In a robot joint's slipping brake, two of these plates turn with the rotor, one on each side of a loose wheel. Each carries a friction lining of 40.2 mm bore and 50 mm outside, bonded to one face. Only the lining's free face may slip.

The rotor hub is 39.94 mm across, with two flats 38.4 mm apart. The plates must slide along it, because a wave washer pushes the stack together with 270 N against a circlip. The washer is 50 mm across.

The brake slips at up to 5.4 N m, shared by both plates. It is dry in there, and length along the shaft is scarce. A robot takes four, which makes 20,000 a year.

The plate has to turn with the hub yet slide on it, so its bore copies the hub: 40.2 mm round with two flats 38.6 mm apart. That leaves 0.2 mm of play across the flats and about 1° of turning play each way.

Each plate passes 2.7 N m. The flats touch near their ends, about 11 mm apart, so each takes 2.7 / 0.011 = 245 N on its edge. C45 steel 1 mm thick bears this, and keeps the stack short.

The outside is 50 mm, the same as the lining, which is therefore backed over its whole width. With no bends and no threads, the plate is blanked in one stroke. Phosphating gives the bond a key and slows rust.

The part in FreeCAD (millimetres):

```python
"""Large pressure plate. It turns with the hub, so that only the lining's face can slip."""

import math

import FreeCAD as App
import Part
from FreeCAD import Vector

PRESSURE_PLATE, HUB_FLAT, FLAT_PLAY = 1, 0.8, 0.2
WHEEL_BORE, WHEEL_OUTSIDE = 40, 50  # brake wheel: bore, outside of its ring and linings

hub_flats = WHEEL_BORE - 2 * HUB_FLAT

bore_r = (WHEEL_BORE + FLAT_PLAY) / 2
flat_y = (hub_flats + FLAT_PLAY) / 2
flat_x = math.sqrt(bore_r**2 - flat_y**2)

bore = Part.Wire([
    Part.Arc(Vector(flat_x, -flat_y, 0), Vector(bore_r, 0, 0), Vector(flat_x, flat_y, 0)).toShape(),
    Part.LineSegment(Vector(flat_x, flat_y, 0), Vector(-flat_x, flat_y, 0)).toShape(),
    Part.Arc(Vector(-flat_x, flat_y, 0), Vector(-bore_r, 0, 0), Vector(-flat_x, -flat_y, 0)).toShape(),
    Part.LineSegment(Vector(-flat_x, -flat_y, 0), Vector(flat_x, -flat_y, 0)).toShape(),
])

plate = Part.makeCylinder(WHEEL_OUTSIDE / 2, PRESSURE_PLATE)
plate = plate.cut(Part.Face(bore).extrude(Vector(0, 0, PRESSURE_PLATE)))

result = plate
Part.show(result)
```
